Under a robot vacuum, this grille holds the brush roller in and keeps cables and carpet out. Users take it off by hand each week. Datum: floor under the robot's centre, x right, y forward, z up.

- Opening in the robot's belly: x ±106.5, y -35.5 to 32.7.
- Roller: axis y 5, z 20, radius 20, x -84 to 82. Its right bearing cap, 15.1 diameter, lies at x 85.5 to 95 and needs support from below.
- Brush frame: front flange edge at y 29.3, top z 19.4. Behind, two ledges with undersides at z 11.2 and tops at z 13, x 55.8 to 68 and -59 to -46.8.
- It carries six 1 mm rubber strips along the mouth's front, 28 mm pitch about x 3, and two 1 mm wires at x 31 and -25.

It slides over floors, crumbs and sills, and takes up to 28 N on a sill. 200,000 a year.

Weekly removal without tools means snaps moulded into the part, and sliding means it must behave like a sledge.

It is one PC-ABS moulding with a 1.7 mm plate 2 mm above the floor. The front rises at 26 degrees to 10 mm and the tail rises to 6, so sills and crumbs pass under in both directions. Skids 1.6 mm deep at the ends take the rubbing.

The mouth is 172 x 32.5 mm. A sloped seat along its front edge takes the rubber strips, and a 0.8 mm lip behind scrapes the carpet. Small bosses hold the wires' ends.

On the left the mouth runs to x -84.5, 3 mm further than the rubber strips need. The roller's rubber blades run to x -83 at radius 17.7, and with a mouth that ended at x -81.5 they would strike the plate 1.4 mm deep. The skid beside it starts at x -85.

Two hooks catch over the frame's front flange. Behind, two U-shaped springs stand in finger wells, and their barbs catch on the ledges at z 13. Folding each spring into a U gives it a long bending length in little height. The user pinches both tabs inward and swings the guard down.

Two ribs on the plate keep the guard from sliding forward when the robot backs off a sill. The belly leaves it 1.7 mm of room, and the hooks overlap the flange by only 0.55, so with friction alone they could come off. The ribs' front faces stand at y -18, just behind the foot of the frame's rear wall (y -17.8, z 3.8), and stop the guard after 0.2 mm. The ribs are 1.5 mm high and run from x 46.5 to 86.5 and -77.5 to -37.5, so that they also bear where the ledges stiffen that wall. Their faces lean back 20 degrees; the guard's swing about its hooks runs at about 18 there, so it still comes down freely.

A saddle carries the bearing cap, and an upright beyond its end stops the roller from sliding out.

CAD program (build123d, mm):

```python
"""Brush guard."""

import math
from build123d import *

DRAFT = 0.6
ROLLER_Y = 5
ROLLER_R = 20
FLANGE_Z = 17
FRAME_PIVOT = (55, 19.4)
GUARD, GUARD_Z, GUARD_NOSE_Z, GUARD_TAIL_Z, GUARD_HEEL, GUARD_RAMP, BAR_T, SKID_Z = (105.5, -34, 31), (2, 3.7), 10, 6, -27, 26, 3, 0.4
MOUTH_X = 3
MOUTH_Y = (-8, 24.5)
FINGERS = 6
FINGER_PITCH = 28
FINGER_T = 1
SKIDS, PAD_STEPS, HOOK_X = [(90, 105), (-95, -85), (-105, -95.6)], (27.5, 75), (70, -62)
LATCH_X, LATCH_Y, LATCH_WELL, LATCH_TAB, LATCH_T, CATCH_Z, LATCH_TOP = 4.5, (-31.8, -21.5), (39.25, 63.5), (48.6, 51.1), 1.25, 13, 26  # well and tab: to each side of LATCH_X
STOP_X, STOP_Y, STOP_H, STOP_LEAN = (42, 82), (-20, -18), 1.5, 20  # x: to each side of LATCH_X; the lean lets the guard swing down past the frame
WIRE_Y = (-12, 29.6)
WIRE_TOPS = (6.6, 16)
WIRE_D = 1


def sin(a):
    return math.sin(math.radians(a))


def cos(a):
    return math.cos(math.radians(a))


def tan(a):
    return math.tan(math.radians(a))


def polar(r, a, x=0, y=0):
    return x + r * cos(a), y + r * sin(a)


MOUTH = (-84.5, MOUTH_X + FINGERS * FINGER_PITCH / 2 + 0.5, *MOUTH_Y)  # on the left it clears the roller's blades, which run to x -83
WIRE_X = (MOUTH_X + FINGER_PITCH, MOUTH_X - FINGER_PITCH)
SIDE_ON, END_ON = Plane.YZ, Plane.XZ  # sketches in (y, z) drawn out along +x, and in (x, z) drawn out along -y


def upward(face):
    return face if face.normal_at().Z > 0 else -face


def rect(x0, x1, y0, y1, r=0):
    return poly([(x0, y0), (x1, y0), (x1, y1), (x0, y1)], r)


def tile(x, y, w, d, r=0, angle=0):
    """A rectangle about its middle; a slot where r is half its width."""
    if 2 * r >= min(w, d):
        a, b = (w - 2 * r) / 2, (d - 2 * r) / 2
        face = hull((-a, -b, r), (a, b, r))
    else:
        face = rect(-w / 2, w / 2, -d / 2, d / 2, r)
    return face.moved(Pos(x, y) * Rot(0, 0, angle))


def disc(x, y, d):
    return Face(Wire.make_circle(d / 2, Plane((x, y, 0))))


def poly(points, r=0):
    """A polygon; r rounds all corners, or is a list with a radius for each."""
    face = upward(Face(Wire.make_polygon([(x, y, 0) for x, y in points])))
    for (x, y), radius in zip(points, r if isinstance(r, (list, tuple)) else [r] * len(points)):
        if radius:
            face = face.fillet_2d(radius, [face.vertices().sort_by_distance((x, y, 0))[0]])
    return upward(face)


def contour(start, *steps):
    """A closed outline: a step is a point, or a pair of points for an arc through the first to the second."""
    edges, at = [], start
    for step in (*steps, start):
        if isinstance(step[0], tuple):
            edges.append(Edge.make_three_point_arc(at, *step))
            at = step[1]
        elif math.dist(at, step) > 1e-6:
            edges.append(Edge.make_line(at, step))
            at = step
    return upward(Face(Wire(edges)))


def hull(*circles):
    """The outline drawn taut round circles (x, y, r), given counter-clockwise."""
    ways = [math.degrees(math.atan2(b[1] - a[1], b[0] - a[0]) - math.acos((a[2] - b[2]) / math.dist(a[:2], b[:2])))
            for a, b in zip(circles, (*circles[1:], circles[0]))]
    steps = []
    for (x, y, r), into, out in zip(circles, (ways[-1], *ways), ways):
        steps += [polar(r, into, x, y), (polar(r, into + (out - into) % 360 / 2, x, y), polar(r, out, x, y))]
    return contour(*steps)


def prism(sketch, z0, z1, draft=None, on=Plane.XY):
    """The sketch lies at z0 and narrows toward z1 by the draft; walls to 3 mm go without."""
    deep = abs(z1 - z0)
    draft = (DRAFT if deep > 3.001 else 0) if draft is None else draft
    solid = Solid.extrude_taper(sketch, (0, 0, deep), draft) if draft else Solid.extrude(sketch, (0, 0, deep))
    return (solid if z1 > z0 else solid.mirror(Plane.XY)).moved(Location(on) * Pos(0, 0, z0))


def each(sketches):
    return sketches if isinstance(sketches, list) else [sketches]


def twins(solids, pair):
    return solids + [s.mirror(Plane.YZ) for s in solids] if pair else solids


def pad(sketches, z0, z1, draft=None, on=Plane.XY, pair=False):
    """Extrudes from its root at z0; pair repeats it on the left."""
    add(twins([prism(s, z0, z1, draft, on) for s in each(sketches)], pair))


def pocket(sketches, z0, z1, draft=None, on=Plane.XY, pair=False):
    """Cuts from its mouth at z0."""
    remove(twins([prism(s, z0, z1, draft, on) for s in each(sketches)], pair))


def remove(solids):
    add(solids, mode=Mode.SUBTRACT)


def holes(points, d, z0, z1, draft=0):
    pocket([disc(x, y, d) for x, y in points], z0, z1, draft)


def barbed(foot, top, way, wide, t=1.4, barb=0.6, ease=0):
    """A snap leg in (across, z) that catches toward way: its face stands at across = 0 from z = foot, the catch at z = top. Eased by its barb, it lets go under a pull."""
    up, thin = math.copysign(1, top - foot), abs(top - foot) * tan(DRAFT)
    side = poly([(-way * thin, foot), (0, top - up * ease), (way * barb, top), (way * barb, top + up * 0.6), (0, top + up * 2.6), (-way * (t - 0.05), top + up * 2.6), (-way * (t + thin), foot)])
    return prism(side, -wide, wide, 0, SIDE_ON) & prism(tile(0, 0, wide, 10), foot, top + up * 3)


def guard_ramp(y):
    """The height of the guard's underside where it rises toward the front."""
    return GUARD_NOSE_Z - (GUARD[2] - y) * tan(GUARD_RAMP)


def guard_knee(z):
    """Where that ramp has the height z."""
    return GUARD[2] - (GUARD_NOSE_Z - z) / tan(GUARD_RAMP)


def at_latches(solids):
    """Each solid on both sides of the latches' middle."""
    return [solid.moved(Pos(LATCH_X, 0)) for solid in twins(solids, True)]


def guard_hooks():
    return [Pos(x, 29.45) * Rot(0, 0, 180) for x in HOOK_X]


def over_guard(lift, half=GUARD[0] + 5):
    """All above the guard's underside, or above a face lift higher."""
    _, y0, y1 = GUARD
    under = [(y0, GUARD_TAIL_Z), (GUARD_HEEL, GUARD_Z[0]), (guard_knee(GUARD_Z[0]), GUARD_Z[0]), (y1, GUARD_NOSE_Z)]
    return prism(poly([(y, z + lift) for y, z in under] + [(y1, 40), (y0, 40)]), -half, half, 0, SIDE_ON)


def latch_side(points):
    """A profile in (x, z), as wide as a latch."""
    return prism(poly(points), 15, 40, 0, END_ON) & prism(rect(0, 90, *LATCH_Y), 0, LATCH_TOP + 1)


def guard_latch():
    """A U spring whose free leg is the finger tab: pinched 2 inward at its end with about 1.2 N, its barb leaves the frame."""
    (root, _), (inner, outer), catch, under = LATCH_WELL, LATCH_TAB, CATCH_Z + 0.05, LATCH_TOP - 1.5
    return latch_side([(root - LATCH_T, 2), (root, 2), (root + 0.25, under), (inner, under), (inner + 0.25, 2), (outer - 0.15, 2), (outer, catch), (outer + 0.75, catch),
                       (outer + 0.75, catch + 0.6), (outer, catch + 2.6), (outer - 0.15, LATCH_TOP), (root - LATCH_T + 0.25, LATCH_TOP)]) & over_guard(0.3)


x, y0, y1 = GUARD
low, top = GUARD_Z
heel = GUARD_HEEL + (low - SKID_Z) * (GUARD_HEEL - y0) / (GUARD_TAIL_Z - low)
with BuildPart() as p:
    # A sledge, ramped in front for sills and crumbs, and behind for backing off them
    pad(poly([(y0, GUARD_TAIL_Z), (GUARD_HEEL, low), (guard_knee(low), low), (y1, GUARD_NOSE_Z), (y1, GUARD_NOSE_Z + BAR_T), (guard_knee(top - BAR_T), top),
              (GUARD_HEEL + 0.5, top), (y0, GUARD_TAIL_Z + 1.9)]), -x, x, 0, SIDE_ON)
    skid = prism(poly([(GUARD_HEEL, low), (heel, SKID_Z), (guard_knee(SKID_Z), SKID_Z), (guard_knee(low), low)]), -x, x, 0, SIDE_ON)
    add([skid & prism(rect(a, b, y0, y1), low, SKID_Z, 30) for a, b in SKIDS])
    pocket([rect(a + 2, b - 2, -15, 9, 1) for a, b in SKIDS], top, low + 0.1)
    pocket(rect(*MOUTH), low - 1, GUARD_NOSE_Z + BAR_T, 0)
    pocket(poly([(y, guard_ramp(y) + up) for y, up in ((MOUTH[3], -1), (y1, -1), (y1, FINGER_T / cos(GUARD_RAMP)), (MOUTH[3], FINGER_T / cos(GUARD_RAMP)))]), *MOUTH[:2], 0, SIDE_ON)  # the fingers' seat
    pad([rect(a, b, MOUTH[2] - 1.3, MOUTH[2]) for a, b in ((MOUTH[0], WIRE_X[1] - 0.7), (WIRE_X[1] + 0.7, WIRE_X[0] - 0.7), (WIRE_X[0] + 0.7, MOUTH[1]))], low, low - 0.8)  # scraper
    pad([tile(LATCH_X + s * at, -16.1 - 1.9 * k, 8.5, 0.9) for at in PAD_STEPS for s in (1, -1) for k in range(4)], low, low - 0.3)  # four ribbed pads
    # Two latches in their finger wells
    remove(at_latches([prism(rect(*LATCH_WELL, LATCH_Y[0] - 1, LATCH_Y[1] + 1), low, GUARD_NOSE_Z, 0)]))
    add(at_latches([guard_latch()]))
    # Two ribs behind the frame's rear wall keep the guard from sliding forward off its hooks
    add(at_latches([prism(rect(*STOP_X, *STOP_Y), top, top + STOP_H, STOP_LEAN)]))
    # Two hooks with the windows under their barbs; a saddle and a stop for the bearing cap; the wires' bosses
    pocket([rect(-4.2, 4.2, -0.17, 1.6).moved(at) for at in guard_hooks()], low, FLANGE_Z, 0)
    add([barbed(GUARD_NOSE_Z + 1.5, FRAME_PIVOT[1] + 0.05, 1, 8, 1.3, 0.7).moved(at) for at in guard_hooks()])
    pad(rect(92.5, 94.5, ROLLER_Y - 5, ROLLER_Y + 3.5), low + 0.1, ROLLER_R - 7.6)
    pad(rect(95.5, 97.5, ROLLER_Y - 6, ROLLER_Y + 3.5), low + 0.1, ROLLER_R + 2)
    pad([disc(at, WIRE_Y[0], 3.2) for at in WIRE_X], top, WIRE_TOPS[0])
    pad([rect(at - 2, at + 2, 28.3, y1 - 0.1) for at in WIRE_X], GUARD_NOSE_Z + 1.5, WIRE_TOPS[1])
    for y, mouth, end in zip(WIRE_Y, (low, guard_ramp(WIRE_Y[1])), WIRE_TOPS):
        holes([(at, y) for at in WIRE_X], WIRE_D + 0.2, mouth, end, DRAFT)
        pocket([tile(at, y - math.copysign(0.5, y), WIRE_D + 0.3, 2.2, 0.3) for at in WIRE_X], mouth - 0.5, mouth + (0.9 if y < 0 else 2))

result = p.part
```
